- Half of a spring detent in a drone's folding-arm hinge. It stands still on the hinge pin; a mating cam, keyed in the arm, turns over it and has the same working face.
- It must also hold the detent together as one unit before assembly.
- Datum: this part's lower face, z = 0.
- Pin: 4 mm; up to z = 1.3 it is 5.4 mm with two flats 4.2 mm apart.
- Arm's bore 11.3 mm; 16.4 mm between the fork's jaws.
- Mating cam and a 1.2 mm bush have 6.1 mm bores. Spring: 7.5 mm inside, 130 N with the arm open, 55 N/mm.
- Retainer: circlip DIN 471 for 6 mm, above the bush, whose top is at z = 15.
- Hold 0.43 N m without friction, and press the arm on its stop both open and folded. Swings: 107.5 and 128.5 degrees, same part. With the arm open, the centre line of the mating cam's lobes stands 58.5 degrees from the pin's flats; folding turns it toward them.
- Greased, unsealed.
- 48,000 a year.

Steep lobes under a 130 N spring need hard steel, and helical ramps are slow to cut. Metal injection moulding forms them directly in 420 stainless, hardened to 50 HRC.

Two lobes rise 1.8 mm over 27 degrees. They hold 130 x 1.8 mm / 0.471 = 0.50 N m. With 1.5 degrees of play taken up, the spring is 0.1 mm longer and gives 124.5 N, which still holds 0.48 N m against the 0.43 needed. The open arm rests 14.5 degrees up a ramp, so the spring always pushes it against its stop. Each lobe is 73 degrees wide at half height. That puts the far valley 131.5 degrees from the open position, just past the longer swing, so both arms also end on a ramp when folded: the shorter swing 3 degrees below the crest, the longer one 3 degrees above the valley. Play takes up to 1.5 degrees of that: about 0.85 degrees in this part's socket, 0.35 where the pin is keyed in the frame and 0.3 at the mating cam's key. With lobes of 71.5 degrees the longer swing would end only 1.5 degrees up the ramp, and play could leave that arm loose on its folded stop. The mating cam's designer is asked for the same 73 degree lobes; its key in the arm stays where it is. At the crest the spring reaches about 176 N.

The 11.2 mm base is 1.7 mm thick and has a socket with flats 4.25 mm apart for the pin. With the arm open, the wide lobes hold the mating cam 0.1 mm further up than 71.5 degree ones would; on a 1.8 mm base the spring would then give 135.5 N instead of 130. From it rises a 6 mm sleeve, 16.2 mm to its end, carrying mating cam, spring, bush and circlip. The spring's force stays within the unit. Beyond the circlip's groove, 0.5 mm of sleeve remains. The groove is 0.8 mm wide, the least that DIN 471 asks for: its lower edge is at z = 14.9, since from 14.95 it would be only 0.75 mm.

The model, in CadQuery:

```python
"""Turning cam. The pin holds it still while the arm turns round it. Its sleeve carries the sliding cam, spring, bush and clip, so that the spring's force stays in the cartridge"""

from math import cos, radians, sin
import cadquery as cq

KNUCKLE_HIGH = 16
PIN_D = 4
PIN_NECK = 5.4
PIN_FLATS = 4.2
PIN_KEY = 1.4
CAM_D = 11.2
CAM_SLEEVE = 6
CAM_FLOOR = -0.1
CAM_BASE = 1.7  # with these lobes it gives the spring 130 N when the arm is open
CAM_RISE = 1.8
CAM_RAMP = 27
CAM_LOBE = 73  # at half its height; both swings end 3 degrees inside the far ramp, and play takes 1.5
SLEEVE_END, HINGE_CLIP = KNUCKLE_HIGH - CAM_FLOOR, (5.7, 8.3, 0.7)  # DIN 471, 6 mm: groove, outside, thickness; with 0.5 of sleeve beyond it, it bears 460 N
BUSH_THICK = 1.2
BUSH_Z = SLEEVE_END - 0.5 - HINGE_CLIP[2] - BUSH_THICK
LEAD_IN = 0.3


def polar(radius, angle):
    return radius * cos(radians(angle)), radius * sin(radians(angle))


def cam_lobes(base, bore):
    """Two lobes with helical ramps on both sides, standing on a base of that height."""
    def outline(z, half):
        corners = [polar(2, -half), polar(12, -half), polar(12, 0), polar(12, half), polar(2, half), polar(1.9, 0)]
        return cq.Wire.makePolygon([cq.Vector(x, y, z) for x, y in corners], close=True)
    levels = [outline(base + CAM_RISE * k / 3, CAM_LOBE / 2 + CAM_RAMP * (0.5 - k / 3)) for k in range(4)]
    ring = cq.Workplane("XY").circle(CAM_D / 2).circle(bore / 2).extrude(5)
    lobe = cq.Workplane(obj=cq.Solid.makeLoft(levels)).intersect(ring)
    return lobe.add(lobe.rotate((0, 0, 0), (0, 0, 1), 180))


r, end, groove = CAM_SLEEVE / 2, SLEEVE_END - CAM_FLOOR, BUSH_Z + BUSH_THICK - CAM_FLOOR - 0.1  # the clip's groove is 0.8 wide

body = (
    cq.Workplane("XZ")
    .polyline([(0, 0), (CAM_D / 2 - LEAD_IN, 0), (CAM_D / 2, LEAD_IN), (CAM_D / 2, CAM_BASE), (r, CAM_BASE), (r, groove), (HINGE_CLIP[0] / 2, groove),
               (HINGE_CLIP[0] / 2, end - 0.5), (r, end - 0.5), (r, end), (0, end)])
    .close()
    .revolve(360, (0, 0, 0), (0, 1, 0))
)

bore = cq.Workplane("XY", origin=(0, 0, -1)).circle((PIN_D + 0.05) / 2).extrude(end + 2)
key = (
    cq.Workplane("XY", origin=(0, 0, -1))
    .circle((PIN_NECK + 0.06) / 2)
    .extrude(PIN_KEY + 1)
    .intersect(cq.Workplane("XY").box(8, PIN_FLATS + 0.05, 4))
)

result = body.union(cam_lobes(CAM_BASE, CAM_SLEEVE - 0.5)).cut(bore).cut(key)
```
